This yoke closes one phase of a small two-phase stepper and leads its flux to the rotor.
- Rotor: magnet 10 mm across, ten poles. The running gap should be about 0.25 mm.
- Mating yoke: five claws that point the opposite way. Its near face lies 3.4 mm from this yoke's outside face, and its bore is 13.2 mm. Seen from the claw side of the new yoke, one of its claws stands 9 degrees clockwise from the terminals.
- Can: 21 mm bore, slides over the yoke and returns the flux.
- Bobbin: 13.2 mm bore. Two 1.17 mm dowels, 8.3 mm each side of the axis, square to the terminals' direction; their distance may stray by 0.2 mm.
- Terminal post: wings 11.4 mm wide, from 9.7 mm radius outward.
- Flux: about 18 µWb in all.
- Damp indoor air; 200,000 a year.

Ten poles and five opposing claws call for five claws here, midway between the others: the first stands 27 degrees anticlockwise from the terminals. The yoke is stamped and bent from 0.7 mm DC01 in a progressive die, and nickel plated against damp.

Each claw carries 18/5 = 3.6 µWb. Its root, 3.6 × 0.7 mm, then runs at about 1.4 T. The claws taper to 1.6 mm at the tip, which leaves about 0.6 mm to their neighbours and limits leakage. They are bent along straight lines and stay flat, with their inner faces 5.25 mm from the axis.

The disc is 20.94 mm across, so it slides into the can with little gap for the flux to cross. One round 1.2 mm hole places it on a dowel. The other is a slot 1.6 mm long, which only sets the angle and so accepts the dowels' stray. A notch 11.6 mm wide, cut back to 9.6 mm radius, clears the post.

The part in FreeCAD (millimetres):

```python
"""Outer yoke."""

import math

import FreeCAD as App
import Part
from FreeCAD import Vector

SHEET = 0.5
CASE_D = 22
CASE_BORE = CASE_D - 2 * SHEET  # sized by the punch, whatever the strip's thickness
YOKE_T, YOKE_RELIEF, YOKE_CORNER = 0.7, 6.6, 0.4
YOKE_D = CASE_BORE - 0.06
STEP_ANGLE = 18
CLAWS = 5
CLAW_R, CLAW_HEIGHT, CLAW_ROOT, CLAW_TIP, CLAW_BEND = 5.25, 3.5, 3.6, 1.6, 0.35
INNER_CLAW = STEP_ANGLE / 2  # from the top to the first claw; back to back, the phases stand one step apart
OUTER_CLAW = 180 / CLAWS - INNER_CLAW
DOWEL_R = 8.3
DOWEL_D = 1.2
DOWEL_SLOT = 0.4  # one hole of each pair is so much longer, toward the other, so their distance may stray by 0.2 each way
RING_SPIGOT = 19.2
RING_PLAY = 0.1
KEY_WIDTH = 11.4
CLAW_KNEE = YOKE_T + CLAW_BEND


def claw():
    """Stands on +X. It is bent along a straight line and stays flat."""
    y = -CLAW_ROOT / 2
    x = CLAW_R + CLAW_KNEE
    end = YOKE_RELIEF + 0.2  # the root runs a little into the plate
    diagonal = math.sqrt(0.5)

    outer_start = Vector(CLAW_R, y, CLAW_KNEE)
    outer_mid = Vector(x - CLAW_KNEE * diagonal, y, CLAW_KNEE - CLAW_KNEE * diagonal)
    outer_end = Vector(x, y, 0)
    root_bottom = Vector(end, y, 0)
    root_top = Vector(end, y, YOKE_T)
    inner_start = Vector(x, y, YOKE_T)
    inner_mid = Vector(x - CLAW_BEND * diagonal, y, CLAW_KNEE - CLAW_BEND * diagonal)
    inner_end = Vector(CLAW_R + YOKE_T, y, CLAW_KNEE)
    profile = Part.Wire([
        Part.Arc(outer_start, outer_mid, outer_end).toShape(),
        Part.LineSegment(outer_end, root_bottom).toShape(),
        Part.LineSegment(root_bottom, root_top).toShape(),
        Part.LineSegment(root_top, inner_start).toShape(),
        Part.Arc(inner_start, inner_mid, inner_end).toShape(),
        Part.LineSegment(inner_end, outer_start).toShape(),
    ])
    knee = Part.Face(profile).extrude(Vector(0, CLAW_ROOT, 0))

    blade = Part.Face(Part.makePolygon([
        Vector(CLAW_R, -CLAW_ROOT / 2, CLAW_KNEE),
        Vector(CLAW_R, CLAW_ROOT / 2, CLAW_KNEE),
        Vector(CLAW_R, CLAW_TIP / 2, CLAW_HEIGHT),
        Vector(CLAW_R, -CLAW_TIP / 2, CLAW_HEIGHT),
        Vector(CLAW_R, -CLAW_ROOT / 2, CLAW_KNEE),
    ])).extrude(Vector(YOKE_T, 0, 0))
    return knee.fuse(blade).removeSplitter()


def wing_notch():
    """Room for the wings of the post."""
    width = KEY_WIDTH + 2 * RING_PLAY
    notch = Part.makeBox(width, CASE_D, YOKE_T, Vector(-width / 2, 0, 0))
    notch = notch.cut(Part.makeCylinder(RING_SPIGOT / 2, YOKE_T))
    corners = [e for e in notch.Edges
               if e.BoundBox.ZLength > YOKE_T / 2 and e.CenterOfMass.y < RING_SPIGOT / 2]
    return notch.makeFillet(YOKE_CORNER, corners)


def dowel_holes(width, slot_side):
    """The round hole places a piece on the bobbin, and the slot only clocks it."""
    r = width / 2
    hole = Part.makeCylinder(r, YOKE_T, Vector(-slot_side * DOWEL_R, 0, 0))

    left = slot_side * DOWEL_R - DOWEL_SLOT / 2
    right = slot_side * DOWEL_R + DOWEL_SLOT / 2
    outline = Part.Wire([
        Part.LineSegment(Vector(left, -r, 0), Vector(right, -r, 0)).toShape(),
        Part.Arc(Vector(right, -r, 0), Vector(right + r, 0, 0), Vector(right, r, 0)).toShape(),
        Part.LineSegment(Vector(right, r, 0), Vector(left, r, 0)).toShape(),
        Part.Arc(Vector(left, r, 0), Vector(left - r, 0, 0), Vector(left, -r, 0)).toShape(),
    ])
    slot = Part.Face(outline).extrude(Vector(0, 0, YOKE_T))
    return [hole, slot]


def yoke_plate():
    """The outer yoke is notched for the post."""
    notch, holes = wing_notch(), dowel_holes(DOWEL_D, 1)  # the slot lies between two claws
    plate = Part.makeCylinder(YOKE_D / 2, YOKE_T)
    for tool in [notch, *holes, Part.makeCylinder(YOKE_RELIEF, YOKE_T)]:
        plate = plate.cut(tool)
    return plate


plate, finger = yoke_plate(), claw()
fingers = [finger.rotated(Vector(0, 0, 0), Vector(0, 0, 1), 90 + OUTER_CLAW + i * 360 / CLAWS)
           for i in range(CLAWS)]

result = plate.multiFuse(fingers).removeSplitter()
Part.show(result)
```
